Chips lying on a rodless cylinder must not get under its moving table. Design the wiper for each end of the table; we need 6,000 a year.

Heights are from the barrel's base, x from its centreline. The barrel's roof is flat at 41 mm out to x ±13, then falls 14°. A steel band 17 mm wide lies flush in its middle; that is the surface to wipe. Under pressure the ridge rises 0.3 mm.

The table's end has a rebate 62 mm wide and 2 mm deep, with its top at 49 mm and 3.5 mm corners there. Two holes in its back, 3 mm in diameter and 2.8 mm deep, lie at x ±22, height 45 mm. A steel plate, screwed on afterward, closes the rebate in front.

The table has a little vertical play, and its ends can rise 0.2 mm, so contact must follow the band without wearing it. Speed is up to 0.5 m/s.

The lip needs its own spring, and a nylon moulding can be both in one piece. PA6 is tough and bends without cracking.

The blade is 61.6 mm wide and 1.8 mm thick, a loose fit in the rebate. Its lower edge follows the roof 0.5 mm above it, so the ridge can rise 0.3 mm without touching.

Between x ±17 the blade is cut down to a slim bow, 2.1 mm high over the ridge, hung between two solid ears. In its middle a lip 16 mm wide reaches 0.4 mm below the band's top as moulded. Fitting it bends the bow up, and that is the preload. With only 0.2 mm, nothing would be left of it when the table's end rises 0.2 mm, and the lip would no longer press on the band. The pegs' play in their holes takes up to 0.075 mm more, so of the 0.4 mm about 0.1 mm is left at worst while the scraper is new. Nylon kept bent takes a set, which can use that up. Leave the first mouldings fitted for some weeks: if the lip, taken off the band, then reaches less than 0.3 mm below the band's top, it must be moulded lower. The lip ends in a 0.5 mm land at the front, where it meets the chips first. It wipes only the band: beside it, chips still pass under the blade and get under the table. The band pushes the bow up with the lip, so next to the lip the gap to the roof is 0.5 + 0.4 = 0.9 mm, and chips thinner than that get through. A wider lip wouldn't cure this: the table is 90 mm wide, and beside the rebate it stands 1 mm off the barrel. Where such chips fall, the cylinder needs a cover over it; the lead engineer must decide on that.

Two pegs, 2.85 mm in diameter, drop into the holes and locate it. They need no grip, since the plate keeps the scraper in.

The model, in FreeCAD:

```python
"""Scraper. A bow that follows the roof between two ears, and springs its lip on the band; the lip is drawn as moulded.
The end plate keeps it on its pegs. It lies on its back: z = 0 is its back, with the pegs below, and y is the height from the barrel's base."""

import FreeCAD as App
import Part
from FreeCAD import Vector

EDGE = 0.4                            # broken edges and lead-ins
PLAY = 0.2                            # a side, between a moulding and its seat
BARREL_H = 41
RIDGE_X = 13
SHOULDER_X = 37
SHOULDER_Z = 35
POCKET_R = 3.5
SCRAPER_W, SCRAPER_T, SCRAPER_TOP, SCRAPER_PEG_X, SCRAPER_PEG_Z = 62, 2, 49, 22, 45
BOW_X, BOW_TOP, LIP_W, LIP_LAND, LIP_PRESS = 17, 43.6, 16, 0.5, 0.4                      # the scraper's spring and lip, which still presses when the table's end rises 0.2
RIDGE_GAP = 0.5                                                                          # the ridge rises 0.3 under full pressure
PEG_D = 3
PEG_L = 2.4
PEG_PLAY = 0.15


def mirrored(half):
    """A whole outline from its right half, which runs upward."""
    return list(half) + [(-x, z) for x, z in reversed(half) if x]


def roof_z(x):
    """Height of the barrel's roof at x."""
    share = min(max((abs(x) - RIDGE_X) / (SHOULDER_X - RIDGE_X), 0), 1)
    return BARREL_H - share * (BARREL_H - SHOULDER_Z)


def roof_line(half_width, gap):
    """The right half of an edge that follows the roof at a gap."""
    return [(x, roof_z(x) + gap) for x in (RIDGE_X, SHOULDER_X) if x < half_width] + [(half_width, roof_z(half_width) + gap)]


def peg():
    """A locating peg that slips in."""
    stud = Part.makeCylinder((PEG_D - PEG_PLAY) / 2, PEG_L)
    return stud.makeChamfer(EDGE, [e for e in stud.Edges if e.CenterOfMass.z > PEG_L - 0.01])


def prism(points, direction):
    """A closed outline, extruded."""
    return Part.Face(Part.makePolygon(points + points[:1])).extrude(direction)


half, top, thick = SCRAPER_W / 2 - PLAY, SCRAPER_TOP - PLAY, SCRAPER_T - PLAY
root, edge = BARREL_H + RIDGE_GAP, BARREL_H - LIP_PRESS

outline = mirrored(roof_line(half, RIDGE_GAP) + [(half, top), (BOW_X, top), (BOW_X, BOW_TOP)])
blade = prism([Vector(x, y, 0) for x, y in outline], Vector(0, 0, thick))
upright = [e for e in blade.Edges if abs(e.CenterOfMass.z - thick / 2) < 0.01]
blade = blade.makeFillet(POCKET_R, [e for e in upright if abs(e.CenterOfMass.x) > half - 0.01 and e.CenterOfMass.y > top - 0.01])
upright = [e for e in blade.Edges if abs(e.CenterOfMass.z - thick / 2) < 0.01]
blade = blade.makeFillet(2, [e for e in upright if abs(abs(e.CenterOfMass.x) - BOW_X) < 0.01])

section = [(edge, thick - LIP_LAND), (root, 0), (root, thick), (edge, thick)]
lip = prism([Vector(-LIP_W / 2, y, z) for y, z in section], Vector(LIP_W, 0, 0))

pegs = []
for x in (-SCRAPER_PEG_X, SCRAPER_PEG_X):
    stud = peg()
    stud.Placement = App.Placement(Vector(x, SCRAPER_PEG_Z, 0), App.Rotation(Vector(1, 0, 0), 180))
    pegs.append(stud)

result = blade.multiFuse([lip] + pegs).removeSplitter()
Part.show(result)
```
